The outer half of a toy robot's left forearm, 60,000 a year, turns from straight to 100° bent in the upper arm's fork and must stop there at both ends against 0.34 N m. From the elbow's axis, with x outward and the hand toward −y, the fork leaves x = 1.5 to 4.6 mm free, and its stop is a web 1.5 mm thick that begins 3.5 mm from the axis and has its rear face in line with it; the inner half meets this one at x = 1.7, over y = −33.5 to −5.8 and z = ±6.8, carries the 3 mm pivot, which passes through the fork's inner prong and ends at x = 4.2, and sends a 2 × 6 mm tapping screw in at y = −26.8, its head seated at x = −2 on a floor that ends at x = −0.7. Between the halves lie the hand's tang, 3 mm thick and 7.2 wide with a 4.3 mm hole round that screw, and a lens 3 mm thick in the lower edge, over y = −26 to −12.5, with a flange whose top is at z = −4.2 and which fingers may push, while a second lens has 2 mm pegs for the outer face at y = −12.5 and −17.

The stop decides the elbow end. A tongue 2.7 mm thick fills the fork with 0.2 mm of play on each side and takes the end of the pivot, which turns with it, in a 3.2 mm hole. Its heel meets the web when the arm is straight, and a step meets it at 100°. Both touch about 4.25 mm from the axis, so they carry 340 / 4.25 = 80 N. At the heel's root that is 80 × 1.25 / 4.05 = 25 MPa, which ABS stands.

The rest is an injection-moulded shell, open at the seam and 3.05 mm deep, just enough for the hand's tang. The screw's boss, 4.2 mm across, passes through the tang's hole, so one screw closes the forearm and holds the hand.

Two ribs, 1.1 mm thick, end 0.2 mm above the lower lens's flange, so a finger can't push that lens in. Two 2.1 mm holes take the other lens's pegs. Raised panels and a shallow recess shape the outside.

The part in CadQuery (millimetres):

```python
"""Left forearm armour."""

import math
import cadquery as cq

DRAFT = 1
THIN = 1.3
SLIP, PLAY = 0.1, 0.2  # close and free fits: on the diameter of the holes for pegs and pivot, elsewhere the gap itself
PILOT = 1.6
BOSS = 4.2
PEG, LEAD_IN = 2, 0.3
OUTER_PRONG = (4.6, 7.4)
PRONG_R = 3
PIVOT = 3
ELBOW_BENT = 100
ELBOW_HEEL = 5
ELBOW_STEP = 5
WEB_T = 1.5
FOREARM_SPLIT, FOREARM_Y, FOREARM_HALF, FOREARM_IN, FOREARM_OUT = 1.7, (-33.5, -5.8), 6.8, -3, 6.4
ARMOUR_PANELS = [(-33, -21, -5.2, 3, 7.6), (-20, -7, 3.4, 6.2, 7.1), (-30, -22, 3.9, 6.2, 7)]
ARMOUR_RECESS = (-25.8, -23, -1.6, 2.2, 6.9)
WRIST_SCREW = -26.8
HAND_T = 3
TANG_HALF = 3.6
ARM_LENS_PEGS = (-12.5, -17)
UNDER_LENS, UNDER_LENS_T = (-26, -12.5, -10), 3
LENS_SHELF, LENS_FLANGE = THIN + SLIP - FOREARM_HALF, 1.2  # the under lens's flange inside the forearm
LENS_RIBS, LENS_RIB = (-20, sum(ARM_LENS_PEGS) / 2), 1.1  # y and thickness of the ribs behind that flange


def cos(angle):
    return math.cos(math.radians(angle))


def tan(angle):
    return math.tan(math.radians(angle))


def pad(outline, base, top, corner=0.0, edge=0.0, taper=DRAFT):
    """A drafted block from x = base to top over an outline (y0, y1, z0, z1). corner and edge round it."""
    y0, y1, z0, z1 = outline
    plan = cq.Sketch().rect(y1 - y0, z1 - z0)
    if corner:
        plan = plan.vertices().fillet(corner)
    block = (
        cq.Workplane("YZ", origin=(base, (y0 + y1) / 2, (z0 + z1) / 2))
        .placeSketch(plan)
        .extrude(abs(top - base), taper=taper)
    )
    if edge:
        block = block.faces(">X").edges().fillet(edge)
    if top < base:
        block = block.mirror("YZ", (base, 0, 0))
    return block


def grown(outline, by):
    u0, u1, v0, v1 = outline
    return u0 - by, u1 + by, v0 - by, v1 + by


def around(u, v, width, height):
    return u - width / 2, u + width / 2, v - height / 2, v + height / 2


FOREARM = (*FOREARM_Y, -FOREARM_HALF, FOREARM_HALF)

armour = pad(FOREARM, FOREARM_SPLIT, FOREARM_OUT, 1.4, 1.1)
for panel in ARMOUR_PANELS:
    armour = armour.union(pad(panel[:4], FOREARM_OUT - 1.2, panel[4], 1, 0.6))
armour = armour.cut(pad(ARMOUR_RECESS[:4], FOREARM_OUT + 2, ARMOUR_RECESS[4], 0.3))

# the tongue in the elbow's fork; its heel stops the arm when straight, its step when bent
step = [(-WEB_T / cos(ELBOW_BENT - 90) - z * tan(ELBOW_BENT - 90), z) for z in (PRONG_R, ELBOW_STEP)]
tongue = (
    cq.Workplane("YZ", origin=(FOREARM_SPLIT, 0, 0))
    .moveTo(FOREARM_Y[1] - 1, -PRONG_R)
    .lineTo(ELBOW_HEEL - 1, -PRONG_R)
    .lineTo(ELBOW_HEEL, 1 - PRONG_R)
    .lineTo(ELBOW_HEEL, 0)
    .lineTo(PRONG_R, 0)
    .threePointArc((PRONG_R * cos(45), PRONG_R * cos(45)), (0, PRONG_R))
    .lineTo(*step[0])
    .lineTo(*step[1])
    .lineTo(FOREARM_Y[1] - 1, ELBOW_STEP)
    .close()
    .moveTo(0, 0)
    .circle((PIVOT + PLAY) / 2)
    .extrude(OUTER_PRONG[0] - PLAY - FOREARM_SPLIT)
)
armour = armour.union(tongue)
armour = armour.cut(pad(grown(FOREARM, -THIN), FOREARM_SPLIT, FOREARM_SPLIT + HAND_T + 0.05, 0.4))

# boss for the wrist screw
boss_length = FOREARM_OUT - 1 - (FOREARM_IN + 2.3)
boss = cq.Solid.makeCone(
    BOSS / 2,
    BOSS / 2 - boss_length * tan(0.6),
    boss_length,
    pnt=cq.Vector(FOREARM_OUT - 1, WRIST_SCREW, 0),
    dir=cq.Vector(-1, 0, 0),
)
armour = armour.union(cq.Workplane(obj=boss))

reach = -(LENS_SHELF + LENS_FLANGE + PLAY)
for y in LENS_RIBS:  # back the under lens against a finger
    armour = armour.union(
        pad(
            around(y, 0, LENS_RIB, 2 * reach),
            FOREARM_SPLIT + HAND_T + SLIP,
            FOREARM_SPLIT - UNDER_LENS_T / 2,
            edge=LEAD_IN,
            taper=0.6,
        )
    )

pilot = (
    cq.Workplane("YZ", origin=(FOREARM_IN, WRIST_SCREW, 0))
    .circle(PILOT / 2)
    .extrude(FOREARM_OUT - 0.6 - FOREARM_IN)
)
under_lens_notch = cq.Workplane(
    "XY",
    origin=(FOREARM_SPLIT - UNDER_LENS_T / 2 - 0.05, UNDER_LENS[0] - 0.1, -FOREARM_HALF - 1),
).box(UNDER_LENS_T + 0.1, UNDER_LENS[1] - UNDER_LENS[0] + 0.2, THIN + 1.2, centered=False)
wrist_slot = pad(
    (FOREARM_Y[0] - 1, FOREARM_Y[0] + 2, -TANG_HALF - 0.1, TANG_HALF + 0.1),
    FOREARM_SPLIT,
    FOREARM_SPLIT + HAND_T + 0.05,
)
peg_holes = (
    cq.Workplane("YZ", origin=(FOREARM_SPLIT, 0, 0))
    .pushPoints([(y, 0) for y in ARM_LENS_PEGS])
    .circle((PEG + SLIP) / 2)
    .extrude(FOREARM_OUT + 1 - FOREARM_SPLIT)
)

result = armour.cut(pilot).cut(under_lens_notch).cut(wrist_slot).cut(peg_holes)
```
